A servo case is open underneath and needs a cover that also keeps the circuit board in place. All heights are from the seam, up into the case.

The case is 40.5 × 20.2 mm outside and 38.3 × 18.0 mm inside. Four pan-head screws, 2 × 30 mm with heads 3.2 × 1.2 mm, sit on 35.9 × 15.6 mm and cut into pilot holes between +22.5 and +30; they must reach nearly 5 mm into these. Heads must not stand out of the base.

The board's underside is at +5.0. It rests upward against ledges and must not drop off them. It is 20.4 mm long and 17.4 mm wide, and starts 0.3 mm from the inside of the grommet's end wall; its two corners there are notched by 3.3 mm round the case's screw bosses. A foam pad, 10 × 8 × 7.5 mm, goes between your floor and the controller, whose face is at +3.2, and should be squeezed by about 1.5 mm. Motor tags hang to −0.7.

A rubber grommet with a neck of 5.6 × 3.0 mm crosses the seam in the middle of one end and must grip its cable. The bay allows 7 mm below the seam. Quantity: 100,000 a year.

The foam sets the depth. A floor at −2.8 leaves 6.0 mm under the controller, so the 7.5 mm pad is squeezed by 1.5 mm. With a 1.2 mm floor the cover is 4.0 mm deep, and the motor's tags clear it by 2.1 mm.

It is moulded in PA6-GF30 with 1.1 mm walls. Screw heads sink into seats 1.4 mm deep, 0.2 mm below the base, with 2.6 mm of plastic above them. The screws then end at +27.4, 4.9 mm into their pilots.

Four posts rise to +4.75. They leave the board 0.25 mm, so they catch it if the foam gives way, and do not fight the ledges. The posts also locate the cover along the case's sides, and four 0.8 mm tongues locate it at the ends.

The grommet's half notch belongs to an opening of 5.3 × 2.6 mm, smaller than the neck, so the rubber is squeezed onto the cable.

The model, in CadQuery:

```python
"""Bottom cover."""

import math
import cadquery as cq

CASE_L, CASE_W, CASE_R = 40.5, 20.2, 0.8  # at the lower seam, where it is widest
CASE_X = (CASE_L - CASE_W) / 2  # middle of the case; x = 0 is the axis of the servo's output shaft, as far from the grommet's end as from the sides
DRAFT = 0.5
LOW_SEAM = 4.0
WALL = 1.1
ROOF = 1.2
EDGE_R = 0.3
BASE_R = 0.4
SLIP, FILM = 0.1, 0.05  # play on each side of a moulded register, and room for the posts' draft
END_PLAY = 0.25  # between the posts and the board
LEDGE_Y = 7.9
SCREW_HOLE = 2.2
SCREW_INSET = 2.3
HEAD_SEAT_D = 3.4
HEAD_SEAT_Z = 1.4
HEAD_BOSS_R = 2.6
SCREW_X, SCREW_Y = CASE_L - 2 * SCREW_INSET, CASE_W - 2 * SCREW_INSET
BOARD_Z = 9.0
POST_L, POST_X, TONGUE_Y, TONGUE_W, TONGUE_T, TONGUE_H = 2.0, (-4.5, 10.6), 4.6, 1.4, 0.8, 1.2
NOTCH = (5.3, 2.6)  # squeezes the neck's rubber by a fifth, so that it grips the lead


def level(z, x=0.0):
    return cq.Workplane("XY", origin=(x, 0, z))


def room_outline(length, width, boss_r):
    """The inside of the walls, less a screw boss that fills each corner."""
    return (
        cq.Sketch()
        .rect(length, width)
        .rarray(SCREW_X + 2 * boss_r, SCREW_Y + 2 * boss_r, 2, 2)
        .rect(4 * boss_r, 4 * boss_r, mode="s")
        .reset()
        .vertices("not (<X or >X or <Y or >Y)")
        .fillet(boss_r)
        .reset()
        .vertices("<X or >X or <Y or >Y")
        .fillet(EDGE_R)
        .reset()
    )


def bottom_cover_skin():
    """Built seam down: z = 0 is the lower seam, and the base looks up."""
    outline = cq.Sketch().rect(CASE_L, CASE_W).vertices().fillet(CASE_R).reset()
    return (
        level(0, CASE_X)
        .placeSketch(outline)
        .extrude(LOW_SEAM, taper=DRAFT)
        .faces(">Z")
        .edges()
        .fillet(BASE_R)
    )


def make_bottom_cover():
    floor, inner_l, inner_w = LOW_SEAM - ROOF, CASE_L - 2 * WALL, CASE_W - 2 * WALL
    room = (
        level(0, CASE_X)
        .placeSketch(room_outline(inner_l, inner_w, HEAD_BOSS_R))
        .extrude(floor, taper=DRAFT)
    )
    screw_holes = (
        level(0, CASE_X).rarray(SCREW_X, SCREW_Y, 2, 2).circle(SCREW_HOLE / 2).extrude(LOW_SEAM)
    )
    head_seats = (  # seats of the screw heads
        level(LOW_SEAM, CASE_X)
        .rarray(SCREW_X, SCREW_Y, 2, 2)
        .circle(HEAD_SEAT_D / 2)
        .extrude(-HEAD_SEAT_Z)
    )
    cover = bottom_cover_skin().cut(room).cut(head_seats).cut(screw_holes)

    # four posts keep the board from leaving its ledges; they and four tongues locate the cover in the case
    reach, post_t = BOARD_Z - LOW_SEAM - END_PLAY, inner_w / 2 - SLIP - FILM - LEDGE_Y
    post_h = reach + floor
    spread = 2 * post_h * math.tan(math.radians(DRAFT))  # the posts are thickest at the floor
    posts = (
        level(floor)
        .pushPoints([(x, side * (LEDGE_Y + post_t / 2)) for x in POST_X for side in (1, -1)])
        .rect(POST_L + spread, post_t + spread)
        .extrude(-post_h, taper=DRAFT)
    )
    post_ribs = (
        level(0)
        .pushPoints([(x, side * (inner_w - WALL / 2) / 2) for x in POST_X for side in (1, -1)])
        .rect(POST_L - 2 * EDGE_R, WALL)
        .extrude(floor)
    )
    tongues = (
        level(floor, CASE_X)
        .rarray(inner_l - 2 * SLIP - TONGUE_T, 2 * TONGUE_Y, 2, 2)
        .rect(TONGUE_T, TONGUE_W)
        .extrude(-(floor + TONGUE_H))
    )
    tongue_ribs = (
        level(floor, CASE_X)
        .rarray(inner_l, 2 * TONGUE_Y, 2, 2)
        .rect(TONGUE_T, TONGUE_W)
        .extrude(-floor)
    )
    cover = cover.union(posts).union(post_ribs).union(tongues).union(tongue_ribs)

    # the seat of the grommet's neck in the lead end wall, half on each side of the lower seam
    notch = (
        cq.Workplane("YZ", origin=(-CASE_W / 2 - 1, 0, 0))
        .slot2D(*NOTCH)
        .extrude(WALL + 2)
    )
    return cover.cut(notch)


result = make_bottom_cover()
```
